We need the sheet for a servo motor's stator: 5,000 stacks a year, each 84 mm long. Twelve teeth each carry 45 turns of 1.18 mm wire, laid by a needle that enters through the slot mouth and needs a lane three wires wide. The slots get a 0.35 mm liner. Each tooth carries about 1.8 mWb, alternating at 200 Hz, a third of a period apart from its neighbours.

All positions are from the shaft axis. The rotor inside is 105.2 mm across and needs at least 0.7 mm of air. Outside is an aluminium frame bored 165 mm, +0.04/0. It may be heated to 200 °C for fitting, and must still grip the stack at 100 °C. Pins of 4 mm stand 2.5 mm into that bore at the top, on a tooth's middle. End insulators have four 3.06 mm pegs at 76.5 mm radius, on the middles of every third tooth, one of them under the pins.

At 200 Hz the iron must be thin sheet, so this is 0.5 mm M400-50A, 168 to a stack. That is 840,000 a year, which pays for a progressive die.

Teeth are 15 mm wide: 1.8 mWb / (15 × 84 mm²) = 1.4 T. With neighbours a third of a period apart, the yoke peaks at 1/√3 of a tooth's flux. It is 8.1 mm at its narrowest behind the slots: 1.04 mWb / (8.1 × 84 mm²) = 1.5 T. The 107 mm bore leaves 0.9 mm of air. The slot mouth is 3.8 mm, just over three wires.

The outside is 165.28 ± 0.06 mm. The loosest pair has 0.18 mm of shrink, and the frame outgrows the steel by 0.0019 mm/K, so it grips up to about 115 °C. At 200 °C the bore opens by 0.69 mm, enough to drop the stack in.

Notches 4.2 mm wide clear the pins. There are four of them, and twelve 3 mm peg holes, so a sheet fits in any of four quarter turns.

CAD program (FreeCAD, mm):

```python
"""Stator lamination."""

import FreeCAD as App
import Part
from FreeCAD import Vector
from math import cos, radians, sin, tan

FRAME_BORE = 165
STATOR_PIN_D = 4
SHEET_T = 0.5
STATOR_BORE, TEETH = 107, 12
SHRINK_FIT = 0.28  # the frame outgrows the stack by 0.0019 mm a kelvin: the loosest pair grips up to 115 C; it is fitted at 200 C
TOOTH_W, TIP_U, YOKE_U, SLOT_MOUTH, SLOT_R = 15, 55.5, 72, 3.8, 0.6  # _U: out along a tooth's middle
PEG_U = 76.5
PEG_D = 3
KEY_NOTCH_W, KEY_NOTCH_DEPTH, PUNCH_R = STATOR_PIN_D + 0.2, 3, 0.4  # runs over the stator pins as the stack goes in

Z = Vector(0, 0, 1)


def slope(angle):
    return tan(radians(angle))


HALF_SLOT = 180 / TEETH


def outline(points):
    """A closed outline; a corner with a third number is rounded by it."""
    corners = [Vector(p[0], p[1], 0) for p in points]
    edges = []
    first = last = None
    for i, corner in enumerate(corners):
        start = end = corner
        arc = None
        if len(points[i]) == 3:
            radius = points[i][2]
            back = (corners[i - 1] - corner).normalize()
            ahead = (corners[(i + 1) % len(corners)] - corner).normalize()
            half = back.getAngle(ahead) / 2
            start = corner + back * (radius / tan(half))
            end = corner + ahead * (radius / tan(half))
            middle = corner + (back + ahead).normalize() * (radius / sin(half) - radius)
            arc = Part.Arc(start, middle, end).toShape()
        if last is None:
            first = start
        else:
            edges.append(Part.LineSegment(last, start).toShape())
        if arc:
            edges.append(arc)
        last = end
    edges.append(Part.LineSegment(last, first).toShape())
    return Part.Face(Part.Wire(edges))


def across(u, gap=0):
    """How far the side of a tooth's sector lies from the tooth's middle at u, less a gap."""
    return u * slope(HALF_SLOT) - gap / cos(radians(HALF_SLOT))


def on_tooth(u, v, angle):
    c, s = cos(radians(angle)), sin(radians(angle))
    return u * c - v * s, u * s + v * c


def stator_slot():
    """A slot on the x axis with its mouth, reaching into the bore."""
    tip, root = [on_tooth(u, -TOOTH_W / 2, HALF_SLOT) for u in (TIP_U, YOKE_U)]
    yoke = YOKE_U / cos(radians(HALF_SLOT)), 0
    mouth = on_tooth(TIP_U, -across(TIP_U, SLOT_MOUTH / 2), HALF_SLOT)
    half = [(STATOR_BORE / 2 - 2, SLOT_MOUTH / 2), (*mouth, SLOT_R), (*tip, SLOT_R), (*root, SLOT_R)]
    return [*half, (*yoke, SLOT_R), *[(x, -y, *r) for x, y, *r in half[::-1]]]


def polar(shape, count, start=0):
    """Copies of a shape, evenly spaced around the z axis."""
    return [shape.rotated(Vector(0, 0, 0), Z, start + i * 360 / count) for i in range(count)]


disc = Part.makeCylinder((FRAME_BORE + SHRINK_FIT) / 2, SHEET_T)
# the bore's seam lies in a slot mouth, so that no tooth tip is split
bore = Part.makeCylinder(STATOR_BORE / 2, SHEET_T).rotated(Vector(0, 0, 0), Z, HALF_SLOT)

slot = outline(stator_slot()).extrude(Z * SHEET_T)
peg = Part.makeCylinder(PEG_D / 2, SHEET_T, Vector(PEG_U, 0, 0))

notch_in, notch_out = FRAME_BORE / 2 - KEY_NOTCH_DEPTH, FRAME_BORE / 2 + KEY_NOTCH_DEPTH
notch = outline([
    (notch_out, KEY_NOTCH_W / 2),
    (notch_in, KEY_NOTCH_W / 2, PUNCH_R),
    (notch_in, -KEY_NOTCH_W / 2, PUNCH_R),
    (notch_out, -KEY_NOTCH_W / 2),
]).extrude(Z * SHEET_T)

lamination = disc.cut(bore)
lamination = lamination.cut(polar(slot, TEETH, HALF_SLOT) + polar(peg, TEETH) + polar(notch, 4))

result = lamination.removeSplitter()
Part.show(result)
```
